This is the lower of two hub plates of a six-rotor spraying drone. It carries the arm clamps on top and the leg sockets below. 2,000 a year. Datum: hub centre, x to the right, y to the rear, in mm.

- Six arm clamps at radius 120, every 60° from +x. Each has four M4 screws at ±17 along and ±24 across the arm, and a 4 mm dowel in the middle that passes through the plate.
- Four leg sockets at (±117.2, ±66), each with M4 screws at ±12 in x and ±18 in y.
- M3 screws for board posts at (±43, ±25) and 2.9 mm tapping screws for the shell at (±85, ±49).
- A bundle of leads rises at (0, 72) and needs a 20 mm way.
- Shell pillars of 12 mm diameter pass at (±30, ±143), and two 8.5 mm leads at (±7.5, 142). The leads' socket, 34 x 17 mm about (0, 142), reaches 2 mm above the plate's underside.
- The shell's inside runs through about (161, ±36), (150, ±54), (131, ±113) and (54, 156).
- At peak each clamp pulls outward with 2.1 kN. Outdoor use, near live terminals.

The plate needs many accurate holes, strength in its own plane and no conduction beside the power board. Phenolic laminate sheet, 3 mm thick, gives that, and drilling and routing make holes and outline without a shaped tool.

A clamp's 2.1 kN crosses a strip about 56 mm wide, less two 4.5 mm holes: 2,100 / (47 x 3) = 15 MPa, which laminate bears.

The outline follows the shell's corners. Front and rear edges step back to y = ±132 between x = ±38, so the pillars pass with about 5 mm to spare and the main leads rise behind the rear edge, which their socket clears by 1.5 mm. Corners are rounded to 5 mm.

The dowel holes are 4.1 mm, a close fit, because they set how far out each arm sits. The screw holes are 4.5 and 3.4 mm and clamp. A clamp's four screws also hold the arm's direction: 0.25 mm of play at 29.4 mm from the dowel is 0.5° either way, or 6 mm at the rotor 705 mm further out, which is little beside the 63 mm between neighbouring rotors' tips. All holes are round and square to the sheet, so one side does for everything.

The part in build123d (millimetres):

```python
"""Lower plate."""

import math
from build123d import *

ARMS = range(6)  # arm 0 points along +x, the others follow anticlockwise
ARM_STEP = 60
ARM_Z = 510  # tube axes and shell seam above the floor
CLEAR = {3: 3.4, 4: 4.5, 5: 5.5}
DOWEL_HOLE = 4.1
PLATE_T, PLATE_IN = 3, 23
PLATE_HALF = [(38, -132), (47, -144), (101, -113), (136, -86), (143, -56), (148, -31), (148, 31), (143, 56), (136, 86), (101, 113), (47, 144), (38, 132)]
PLATE_CORNER = 5
CLAMP_R = 120
CLAMP_W = 56
CLAMP_LEG = 8
CLAMP_SCREW_Y = (CLAMP_W - CLAMP_LEG) / 2
CLAMP_SCREWS = [(x, y) for x in (-17, 17) for y in (-CLAMP_SCREW_Y, CLAMP_SCREW_Y)]
SERVICE_Y, SERVICE_D = 72, 20
POSTS = [(x, y) for x in (-43, 43) for y in (-25, 25)]
BELLY_BOSSES = [(x, y) for x in (-85, 85) for y in (-49, 49)]
SKID_X = 277
SKID_Z = 20
LEG_Y = 66
LEG_LEAN = 19
FOOT_SCREWS = [(x, y) for x in (-12, 12) for y in (-18, 18)]
LEG_RISE = (ARM_Z - PLATE_IN - PLATE_T - SKID_Z) / math.cos(math.radians(LEG_LEAN))


def sin(degrees):
    return math.sin(math.radians(degrees))


def both_sides(half):
    """An outline from its right half."""
    return [*half, *((-x, y) for x, y in reversed(half) if x)]


def outline(points, plane=Plane.XY, radius=0):
    """A polygon on a plane, its corners rounded."""
    with BuildSketch(plane) as sketch:
        with BuildLine():
            Polyline(points, close=True)
        make_face()
        if radius:
            fillet(sketch.vertices(), radius)
    return sketch.sketch


def spot(place, point=(0, 0, 0)):
    return tuple(round(v, 3) for v in (place * Pos(*point)).position)


CLAMPS = [Rot(0, 0, ARM_STEP * k) * Pos(CLAMP_R, 0, 0) for k in ARMS]
CLAMP_HOLES = [spot(c, (x, y, 0))[:2] for c in CLAMPS for x, y in CLAMP_SCREWS]
LEG_TOP_X = SKID_X - LEG_RISE * sin(LEG_LEAN)
LEG_PLACES = [Rot(0, 0, turn) * Pos(0, y, 0) for turn in (0, 180) for y in (-LEG_Y, LEG_Y)]
FOOT_HOLES = [spot(p, (LEG_TOP_X + x, y, 0))[:2] for p in LEG_PLACES for x, y in FOOT_SCREWS]
LOWER_PLATE_HOLES = [*((p, CLEAR[4]) for p in CLAMP_HOLES + FOOT_HOLES), *((p, CLEAR[3]) for p in POSTS + BELLY_BOSSES), *((spot(c)[:2], DOWEL_HOLE) for c in CLAMPS), ((0, SERVICE_Y), SERVICE_D)]
shape = outline(both_sides(PLATE_HALF), radius=PLATE_CORNER)
thickness = PLATE_T
holes = LOWER_PLATE_HOLES

with BuildPart() as piece:
    with BuildSketch():
        add(shape)
        for at, d in holes:
            with Locations(at):
                Circle(d / 2, mode=Mode.SUBTRACT)
    extrude(amount=thickness)

result = piece.part
```
